- One of four columns that carry a robot's top plate, with mast collar, screen and lid, above its tank shelf.
- Shelf and top plate face each other 303 mm apart. Both have 6.6 mm holes at (±120, ±120) from the robot's axis, reached from outside.
- The tank's wall lies inside, at 156 mm radius. The covers lie outside, at 187 mm radius near the top.
- A push on the mast brings 38 N sideways to the column's top; the weight on it is small.
- Cables run up beside it and need something to be tied to.
- Disinfectant mist may reach it.
- 1200 a year.

The column's centre lies 170 mm from the axis, 14 mm outside the tank. A 20 mm square section fits there if one flat side faces the tank: 170 − 10 leaves about 4 mm. Turned the other way, its corner would touch.

I take stock 20 x 20 slotted aluminium profile. Its slots hold cable ties anywhere along the length, and nothing has to be made but two saw cuts and two M6 threads, 18 mm deep, in the centre bore. One screw through each plate holds it.

As a free cantilever it would see 38 N x 303 mm = 11.5 N·m. Across its corners the section has about 575 mm³, so the stress is 20 MPa. Ordered anodised, as the profile is commonly stocked, it needs no paint in peroxide mist; chlorine disinfectants can pit it, first at the bare sawn ends and threads. Cut to 303 mm, it also sets the height between the plates.

The part in build123d (millimetres):

```python
"""Upper upright, drawn about its own axis with its foot at z = 0. In the robot it stands turned by 45 degrees, a flat side toward the tank."""

import math
from build123d import *

SHELF_Z = 540
ROOF_Z = 847
SHELF_T = 4
PROFILE = 20
SHELF_TOP = SHELF_Z + SHELF_T
DOWN = (Align.CENTER, Align.CENTER, Align.MAX)
FLIP = Rot(180, 0, 0)


def sin(angle):
    return math.sin(math.radians(angle))


def cos(angle):
    return math.cos(math.radians(angle))


def outline(*corners):
    """A closed sketch through corners (u, v), or (u, v, radius) where they are rounded."""
    with BuildSketch() as sketch:
        Polygon(*[c[:2] for c in corners], align=None)
        for u, v, *radius in corners:
            if radius:
                fillet(sketch.vertices().sort_by_distance((u, v, 0))[0], radius[0])
    return sketch.sketch


def holes(points, d, on=Plane.XY, depth=None):
    """Holes along the plane's normal: through all, or to a depth below the plane."""
    with Locations(*[on.location * Pos(*p) for p in points]):
        Cylinder(d / 2, depth or 2000, align=DOWN if depth else Align.CENTER, mode=Mode.SUBTRACT)


THREAD_DEPTH = {4: 14, 6: 18}


def profile_corners():
    """20 x 20 slotted profile, slot 6."""
    h, mouth, lip, under, core = PROFILE / 2, 3, 1.8, 5.5, 4.5
    half = [(h - 0.6, -h), (h, 0.6 - h), (h, -mouth), (h - lip, -mouth), (h - lip, -under), (h - lip - 1.2, -under), (core, -mouth)]
    side = half + [(u, -v) for u, v in half[:1:-1]]
    return [(u * cos(a) - v * sin(a), u * sin(a) + v * cos(a)) for a in (0, 90, 180, 270) for u, v in side]


length = ROOF_Z - SHELF_TOP

with BuildPart() as bar:
    extrude(outline(*profile_corners()), length)
    holes([(0, 0)], 5)
    for end in (Plane.XY.offset(length), Plane(FLIP)):
        holes([(0, 0)], 6, end, THREAD_DEPTH[6])  # M6

result = bar.part
```
